To load a grease gun, the user hooks fingers over this handle and pulls the follower rod back against a spring. Datum: the top of the end cap's dome, with the rod home; distances run rearward.

- Rod: 7.94 mm, with its shoulder at 6.25 mm. An M6 × 1 stud runs 12 mm further; its first 2 mm is a plain neck.
- The handle must rest on the dome when the rod is home. The dome's flat top is about 10 mm across, with an 8.3 mm hole.
- Pull: 109 N at full draw. Push, when priming: 100 N. Users also lean on it sideways.
- One finger on each side of the rod, at least 20 mm wide each, gloves included.
- Nothing more than 35 mm from the rod's axis.
- Outdoor use, greasy hands.
- 50,000 a year.

Curved finger faces and a boss in one piece suit die casting, in aluminium A380. The die parts through the middle of the bow, whose sides have 2° of draft; the boss is drilled and tapped.

The bow is about 56 mm across, which leaves some 22 mm for a finger on each side of the 12 mm neck. It is 14.5 mm wide and 6.5 mm thick in the middle, with round edges. At 109 N each arm carries about 55 N some 11 mm from the neck, only 6 MPa.

The sideways push matters more, because it could snap the rod's threaded stud. So an 8 mm socket takes the rod's full diameter 6 mm into the 13 mm boss, and the shoulder seats in the drill's cone. The M6 thread starts behind that and runs 13 mm, deeper than the stud. Thread lock holds it.

The model, in FreeCAD:

```python
"""T-handle."""

import math

import FreeCAD as App
import Part
from FreeCAD import Vector

PITCH = 1
HANDLE_H = 30
HANDLE_T = 14.5
BOSS_D = 13
BOSS_L = 14.5
SOCKET_D, SOCKET_L, HANDLE_HOLE_L = 8, 6, 25  # the rod's full diameter enters the boss
BOW_R, BOW_ANGLE, BOW_T, FINGER_R, NECK_W = 52, 68, 6.5, 56, 12
TIP_R, NECK_R, DRAFT = 2.2, 6, 2
STUD_D = 6
STUD_L = 12


def turned(*points):
    """The solid of an (r, z) outline about z."""
    outline = [Vector(r, 0, z) for r, z in points]
    face = Part.Face(Part.makePolygon(outline + outline[:1]))
    return face.revolve(Vector(0, 0, 0), Vector(0, 0, 1), 360)


def drilled(d, depth):
    """The room that a 118 degree drill leaves, from z = 0 upward."""
    return turned((0, 0), (d / 2, 0), (d / 2, depth), (0, depth + 0.3 * d))


def toward(start, target, distance):
    """The point at a distance from start, in the direction of target."""
    return start + (target - start).normalize() * distance


def arc(centre, p, q):
    """Start, middle and end of the shorter arc from p to q."""
    return p, toward(centre, (p + q) * 0.5, (p - centre).Length), q


def flipped(p):
    return Vector(-p.x, p.y, p.z)


def handle_outline(y):
    """The drafted outline of the bow and neck at y."""
    inset = abs(y) * math.tan(math.radians(DRAFT))
    half = math.radians(BOW_ANGLE / 2)
    bow = Vector(0, y, HANDLE_H - BOW_R)
    finger = Vector(0, y, HANDLE_H - BOW_T - FINGER_R)
    drop = bow.z - finger.z

    # the tips lie on radii of the bow
    along = Vector(math.sin(half), 0, math.cos(half))
    out = Vector(math.cos(half), 0, -math.sin(half))
    high_u = math.sqrt((BOW_R - TIP_R) ** 2 - TIP_R**2)
    low_u = (
        math.sqrt((FINGER_R + TIP_R) ** 2 - (TIP_R + drop * math.sin(half)) ** 2)
        - drop * math.cos(half)
    )
    tip_high = bow + along * high_u - out * TIP_R
    tip_low = bow + along * low_u - out * TIP_R

    neck_x = NECK_W / 2 + NECK_R
    neck = Vector(neck_x, y, finger.z + math.sqrt((FINGER_R - NECK_R) ** 2 - neck_x**2))

    # from the foot of the neck to the top of the tip
    p0 = Vector(NECK_W / 2 - inset, y, BOSS_L + inset)
    p1 = Vector(NECK_W / 2 - inset, y, neck.z)
    p2 = toward(finger, neck, FINGER_R + inset)
    p3 = toward(finger, tip_low, FINGER_R + inset)
    p4 = tip_low + out * (TIP_R - inset)
    p5 = tip_high + out * (TIP_R - inset)
    p6 = toward(bow, tip_high, BOW_R - inset)
    right = [
        (p0, p1),
        arc(neck, p1, p2),
        arc(finger, p2, p3),
        arc(tip_low, p3, p4),
        (p4, p5),
        arc(tip_high, p5, p6),
    ]
    left = [tuple(flipped(p) for p in reversed(s)) for s in reversed(right)]
    segments = right + [arc(bow, p6, flipped(p6))] + left + [(flipped(p0), p0)]
    return Part.Wire(
        [(Part.Arc if len(s) == 3 else Part.LineSegment)(*s).toShape() for s in segments]
    )


def handle_casting():
    """The bow spans x, and is drafted both ways from y = 0."""
    handle = Part.makeLoft(
        [handle_outline(y) for y in (-HANDLE_T / 2, 0, HANDLE_T / 2)], True, True
    )
    rim = [
        e
        for e in handle.Edges
        if abs(abs(e.CenterOfMass.y) - HANDLE_T / 2) < 1e-4
        and e.CenterOfMass.z > BOSS_L + 0.5
    ]
    handle = handle.makeFillet(1.6, rim)
    # the neck runs into the round boss
    handle = handle.cut(
        turned(
            (BOSS_D / 2 - 0.1, BOSS_L),
            (NECK_W, BOSS_L),
            (NECK_W, BOSS_L + 6),
            (BOSS_D / 2 + 3.5, BOSS_L + 6),
        )
    )
    boss = turned(
        (0, 0),
        (BOSS_D / 2 - 0.8, 0),
        (BOSS_D / 2, 0.8),
        (BOSS_D / 2, BOSS_L + 1),
        (0, BOSS_L + 1),
    )
    return handle.fuse(boss).removeSplitter()


result = (
    handle_casting()
    .cut(drilled(STUD_D - PITCH, HANDLE_HOLE_L))
    .cut(drilled(SOCKET_D, SOCKET_L))
    .cut(Part.makeCylinder(STUD_D / 2, SOCKET_L + STUD_L + 2))  # M6
    .removeSplitter()
)
Part.show(result)
```
